- When a robotic mower drives home, this piece guides the station's two prongs through its shell to the charging contacts.
- Datum: ground under the drive axle's middle; nose toward -y, z up, mm.
- Shell opening: flat floor at z 146.5 and roof at z 185.5; about 79 wide at the floor, 99 at z 172, 95 at the roof. The shell's face there slopes from y -446 at z 144 to y -434 at z 188.
- Fixing: two bosses under the shell, faces at z 182.5, at (±30, -396), for 2.9 mm screws from below.
- Prongs: 16 wide, centres at x ±22, undersides at z 165, about 4 thick.
- Contacts: on the chassis, tips at y -400. The shell moves 5 each way against them.
- Knocks from prongs that arrive off centre; rain.
- 30,000 a year.

Prongs arrive from ahead and must leave at the back, so the socket is an open funnel. A short straight mouth fills the shell's opening with about 0.3 mm of gap, and its front is cut to the slope of the shell's face. Behind it the walls close in at 10° over 20 mm. At the prongs' height the throat is still 79 mm wide, which leaves 9 mm beside each prong.

The funnel ends at y -412. That is 12 mm ahead of the contacts, so the shell's 5 mm of movement never brings them together.

It is moulded in PC-ABS, which takes the knocks, with a 2.7 mm wall. The tool opens along the funnel: the core leaves forward and the cavity backward.

A vertical screw hole would need a slide. The tab, 2.8 mm thick at the funnel and 2.5 mm at the screws, therefore has two slots open at the back, which the same pull forms.

The part in FreeCAD (millimetres):

```python
"""Nose socket."""

import math
import FreeCAD as App
import Part
from FreeCAD import Vector

SOCKET = [(39, 147, 7), (49, 172, 12), (47, 185, 7)]  # x, z and radius
SOCKET_FACE, SOCKET_WALL = [(-446, 144), (-434, 188)], 2.4
SOCKET_FUNNEL, SOCKET_TAPER = (-432, -412), 10  # it is open at the back, and leads the station's prongs to the charging contacts
SOCKET_SCREW = (30, -396, 180)


def mirrored(half):
    """A whole outline from the corners of its left half."""
    return [*half, *((-p[0], *p[1:]) for p in reversed(half))]


def outline(corners, inset=0):
    """A wire through convex, counterclockwise corners (x, y) or (x, y, radius), moved inward by inset."""
    points = [Vector(c[0], c[1], 0) for c in corners]
    bends = []
    for k, (p, corner) in enumerate(zip(points, corners)):
        before = (p - points[k - 1]).normalize()
        after = (points[(k + 1) % len(points)] - p).normalize()
        turn = before.getAngle(after)
        inward = Vector(0, 0, 1).cross(before + after).normalize()
        p = p + inward * (inset / math.cos(turn / 2))
        radius = corner[2] - inset if len(corner) > 2 else 0
        reach = radius * math.tan(turn / 2)
        bends.append((p - before * reach, p + inward * (radius * (1 / math.cos(turn / 2) - 1)), p + after * reach, radius))
    edges = []
    for (a, mid, b, radius), following in zip(bends, bends[1:] + bends[:1]):
        if radius:
            edges.append(Part.Arc(a, mid, b).toShape())
        edges.append(Part.LineSegment(b, following[0]).toShape())
    return Part.Wire(edges)


def slope(degrees):
    return math.tan(math.radians(degrees))


def along(profile, y0, y1, draft, inset=0):
    """A front profile (x, z) drawn out from y0 to y1; it narrows by draft on the way."""
    upright = App.Rotation(Vector(1, 0, 0), 90)
    start = outline(profile, inset)
    start.Placement = App.Placement(Vector(0, y0, 0), upright)
    end = outline(profile, inset + (y1 - y0) * slope(draft))
    end.Placement = App.Placement(Vector(0, y1, 0), upright)
    return Part.makeLoft([start, end], True, True)


def socket_mouth():
    """All that lies ahead of the socket's sloping face."""
    (y0, z0), (y1, z1) = SOCKET_FACE
    profile = [(y0, 100), (y0, z0), (y1, z1), (y1, 230), (-520, 230), (-520, 100), (y0, 100)]
    face = Part.Face(Part.makePolygon([Vector(-100, y, z) for y, z in profile]))
    return face.extrude(Vector(200, 0, 0))


def socket_funnel(inset):
    """The socket as a solid, or its way inside a wall."""
    profile, (neck, back) = mirrored(SOCKET), SOCKET_FUNNEL
    front = along(profile, -450, neck, 1, inset)
    return front.fuse(along(profile, neck, back, SOCKET_TAPER, inset + (neck + 450) * slope(1)))


x, y, z = SOCKET_SCREW
bar = along(mirrored([(x + 7, z - 0.25), (x + 7, z + 2.75)]), SOCKET_FUNNEL[1] - 9, y + 4, 0.6)
part = socket_funnel(-0.3).fuse(bar)
part = part.cut(socket_mouth()).cut(socket_funnel(SOCKET_WALL))
for sx in (x, -x):
    slot = Part.Face(outline([(sx - 1.6, y - 1.6, 1.5), (sx + 1.6, y - 1.6, 1.5), (sx + 1.8, y + 6), (sx - 1.8, y + 6)]))
    slot.translate(Vector(0, 0, z - 1))
    part = part.cut(slot.extrude(Vector(0, 0, 5)))

result = part.removeSplitter()
Part.show(result)
```
